Three motor leads, each 1.7 mm thick, lie side by side on top of a quadcopter's arm and need protection from grass and broken blades. Measured inboard from the motor axis, the motor's bell ends at 14.4 mm and a 2.5 mm high deck edge, which the leads must climb, begins at 75 mm; between them the arm's flat top is at least 7.7 mm wide, and the propeller passes 19 mm above it. The cover must come away by hand when an arm is changed, and 8,000 are needed a year.

The leads need 5.3 mm side by side, and the arm offers 7.7 mm. A closed tube with a 7.6 mm foot and 0.8 mm walls fits both: it is 6 mm wide inside and 3.2 mm high. The flat foot takes adhesive tape, which peels off for repair, and the leads stay together in the tube.

Above 2.9 mm the sides lean in to a 6.2 mm top, 4.8 mm above the arm and far below the blades. Polycarbonate takes knocks without splintering.

The section is the same from end to end, so the part is sawn square from extruded profile and needs no mould. At 42.5 mm long, starting 22 mm from the motor axis, it leaves 7.6 mm to the bell and over 10 mm for the leads to rise over the deck's edge.

CAD program (FreeCAD, mm):

```python
"""Wire cover. x = 0 is its inboard end, 64.5 mm from the motor axis, and x runs toward the motor; z = 0 is the arm's top."""

import FreeCAD as App
import Part
from FreeCAD import Vector

COVER_L = 42.5
COVER_W = 7.6
COVER_TOP_W = 6.2
COVER_H = 4.8
COVER_WALL = 0.8


def cover_section(inset=0):
    foot, top = COVER_W / 2 - inset, COVER_TOP_W / 2 - inset
    points = [(-foot, inset), (foot, inset), (foot, COVER_H * 0.6), (top, COVER_H - inset), (-top, COVER_H - inset), (-foot, COVER_H * 0.6)]
    return Part.Face(Part.makePolygon([Vector(0, y, z) for y, z in points + points[:1]]))


outer = cover_section().extrude(Vector(COVER_L, 0, 0))
inner = cover_section(COVER_WALL).extrude(Vector(COVER_L, 0, 0))
cover = outer.cut(inner)

result = cover
Part.show(result)
```
